Design the bottom plate of a floating robot base. It carries everything inside and loads four air pads, up to 1,500 N each. Positions are x/y in mm from the plan centre. From below: pad screws, M16, at -270/±303 and 234/±290; six posts on top, at 0/±359 and ±261/±341, the corner ones at 45°, two M8 each, 32 apart. From above, all M6: battery and controller, 110 x 466 round -208/0 and -48/0; bottle cradles, pairs 54 apart in y, at x 105 and 231, y -40 and 215; small blocks, pairs 44 apart at -40/-285 and 116/-340, 50 apart at -40/290 and -150/290, 84 apart in x at -90/-340; earth at 44/-240. Cladding with brush skirts lies at x ±294 and y ±374, cuts the corners by 45 mm, and screws into the edges, M4: 16 mm above the plate's underside at x -188, 23 and 234 on both y sides, at y 0 and ±314 on the +x side and y 0 and ±211 on the -x side; at each corner 12 mm above it, 14 mm left of the middle as seen from outside. Hoses pass through; the +x side must be the lighter. One a year.

The plate has to be stiff between pads and posts, and weight this low keeps the base from tipping. So it is S235, 25 mm thick: 0.37 m² x 25 mm x 7,850 kg/m³ = 73 kg.

A pad stands at most 58 mm from its nearest post. 1,500 N on that lever bends a 100 mm wide strip with about 8 MPa. What the middle posts carry has farther to go. If a pad's whole 1,500 N came from one of them, the 39 mm strip outside the +y window, up to 184 mm from the pad, would see 276 N m and 68 MPa, still under a third of S235's 235 MPa.

The outline and four windows are cut by laser. Three large windows lie on the +x side and take weight off it. The hoses pass through one of these and through the small fourth window. The M16 threads go right through, so the pad screws can be set from below.

The M6 threads for the units are blind, 14 mm deep, and leave 11 mm of steel. The posts' M8 screws are countersunk from below, so nothing stands out toward the slab. At 25 mm the edge is thick enough for the cladding's M4 threads. At the corners, though, blind holes 10 mm deep would end 0.5 mm short of the posts' M8 holes, and drill and tap would break in: so those four run right through into the M8 holes, and are deburred there. Threads and narrow holes are made in a jig after cutting, and the plate is powder coated, with the threads plugged and the earth's seat masked.

The model, in build123d:

```python
"""Floor plate. z = 0 is the slab, 56 mm below the plate's underside; x and y start at the plan centre."""

import math
from types import SimpleNamespace as Sizes
from build123d import *

EDGE = 0.5  # the countersinks' cut starts this far outside the face
SINK = 0.3  # countersunk heads lie this far under the face
CLEAR = {3: 3.4, 4: 4.5, 5: 5.5, 6: 6.6, 8: 9, 10: 11}  # ISO 273 medium
SUNK_HEAD = 2.24  # ISO 10642, times the thread
WIDE = 592
LONG = 752
BEVEL = 46
SHEET = 2
FLOOR_Z = 56
FLOOR_T = 25
FLOOR_TOP = FLOOR_Z + FLOOR_T
POST, POST_SCREWS = (60, 30), 32
STRIP_SCREWS = [(22, 418), (22, 262), (22, 105), (-14, 68)]
SKIRT_ROW = 72
SKIRT_SHORT = 446
SKIRT_LONG = 652
SKIRT_SHIFT = 23
PADS = [(-270, -303), (-270, 303), (234, 290), (234, -290)]
LEVELLER = Sizes(m=16, flats=24, head=6, long=34, relief=(13, 4), lead_in=1.5)
WINDOWS = [(128, 88, 130, 176), (125, -195, 130, 220), (120, 295, 140, 80), (-165, -285, 70, 50)]
BATTERY_AT = (-208, 0)
CONTROLLER_AT = (-48, 0)
UNIT_SCREWS = (110, 466)
EAR = 14  # small units are screwed down from above by two ears
EARTH_AT = (44, -240)
BOTTLE_XS = (105, 231)
CRADLE_YS = (-40, 215)
MANIFOLD = (30, 25)
PORT_PITCH = 22
PAD_MANIFOLD, SUPPLY_MANIFOLD = Sizes(at=(-40, -285), ports=5, ends=(-1, 1)), Sizes(at=(116, -340), ports=2, ends=(-1, 1))
SOLENOID = (24, 70, 25)
SOLENOID_AT = (-90, -340)
CRADLE = (60, 40)
FUSE = (90, 36, 34)
FUSE_AT = (-40, 290)
CHARGE_FUSE_AT = (-150, 290)
DOWN = (Align.CENTER, Align.CENTER, Align.MAX)


def grid(spacing, z=0, at=(0, 0), down=False):
    """The corners of a rectangle, or the ends of a line if one side is 0."""
    xs, ys = (sorted({-s / 2, s / 2}) for s in spacing)
    return [Pos(at[0] + x, at[1] + y, z) * Rot(180 * down, 0, 0) for x in xs for y in ys]


def holes(places, d, depth):
    with Locations(*places):
        Cylinder(d / 2, depth, align=DOWN, mode=Mode.SUBTRACT)


def sunk_holes(places, m, depth):
    with Locations(*[place * Pos(0, 0, EDGE) for place in places]):
        CounterSinkHole(CLEAR[m] / 2, SUNK_HEAD * m / 2 + SINK + EDGE, depth + EDGE, counter_sink_angle=90)


def wall(side):
    """The inner face of a panel, with x along it, y up and z outward."""
    turn = {"front": 0, "right": 90, "rear": 180, "left": 270}[side]
    return Rot(0, 0, turn) * Pos(0, -((LONG if turn % 180 == 0 else WIDE) / 2 - SHEET), 0) * Rot(90, 0, 0)


def bevel(sx, sy):
    """The inner face of a corner strip, likewise."""
    turn = math.degrees(math.atan2(sy, sx)) + 90
    return Pos(sx * (WIDE - BEVEL) / 2, sy * (LONG - BEVEL) / 2, 0) * Rot(0, 0, turn) * Pos(0, SHEET, 0) * Rot(90, 0, 0)


SIDES = ("front", "right", "rear", "left")
CORNERS = [(1, -1), (1, 1), (-1, 1), (-1, -1)]


def skirt_layout(side):
    """Length and middle of a side's skirt: three of them stop short of the pads."""
    return {"front": (SKIRT_SHORT, SKIRT_SHIFT), "right": (SKIRT_LONG, 0), "rear": (SKIRT_SHORT, -SKIRT_SHIFT), "left": (SKIRT_SHORT, 0)}[side]


def skirt_screws(long, middle=0):
    return [Pos(middle + k * (long / 2 - 12), SKIRT_ROW) for k in (-1, 0, 1)]


def post_places():
    """Four corner posts, and one behind the middle of the front and the rear."""
    return [face * Pos(0, FLOOR_TOP, -POST[1] / 2) * Rot(-90, 0, 0) for face in [bevel(*c) for c in CORNERS] + [wall("front"), wall("rear")]]


def post_screws(z, down=False):
    return [post * place for post in post_places() for place in grid((POST_SCREWS, 0), z - FLOOR_TOP, down=down)]


def plate(z, thick):
    with BuildSketch(Plane.XY.offset(z)) as plan:
        Rectangle(WIDE - 2 * SHEET, LONG - 2 * SHEET)
        chamfer(plan.vertices(), BEVEL - SHEET * (2 - math.sqrt(2)))
    extrude(plan.sketch, thick)


def ear_holes(size, z):
    return grid((0, size[1] + EAR), z)


def manifold_size(m):
    return (m.ports * PORT_PITCH + 2, *MANIFOLD)


def solenoid_place():
    return Pos(*SOLENOID_AT) * Rot(0, 0, 90)


def small_unit_screws(z):
    units = [*[(Pos(x, y), CRADLE) for x in BOTTLE_XS for y in CRADLE_YS], *[(Pos(*m.at), manifold_size(m)) for m in (PAD_MANIFOLD, SUPPLY_MANIFOLD)],
             (Pos(*FUSE_AT), FUSE), (Pos(*CHARGE_FUSE_AT), FUSE), (solenoid_place(), SOLENOID)]
    return [place * hole for place, size in units for hole in ear_holes(size, z)]


def ear_screws(z):
    """Battery and controller are screwed down from above, and slide out to the left."""
    return grid(UNIT_SCREWS, z, BATTERY_AT) + grid(UNIT_SCREWS, z, CONTROLLER_AT)


with BuildPart() as floor:
    plate(FLOOR_Z, FLOOR_T)
    with BuildSketch(Plane.XY.offset(FLOOR_Z)):  # the windows pass the hoses, and bring the weight midway between the pads
        for x, y, wide, long in WINDOWS:
            with Locations((x, y)):
                RectangleRounded(wide, long, 20)
    extrude(amount=FLOOR_T, mode=Mode.SUBTRACT)
    holes([Pos(*at, FLOOR_TOP) for at in PADS], LEVELLER.m, FLOOR_T)
    holes([*ear_screws(FLOOR_TOP), *small_unit_screws(FLOOR_TOP), Pos(*EARTH_AT, FLOOR_TOP)], 6, 14)
    sunk_holes(post_screws(FLOOR_Z, down=True), 8, FLOOR_T)
    holes([wall(side) * place for side in SIDES for place in skirt_screws(*skirt_layout(side))], 4, 11)
    holes([bevel(*c) * Pos(*STRIP_SCREWS[-1]) for c in CORNERS], 4, POST[1] / 2)  # right through into the posts' M8 holes

result = floor.part
```
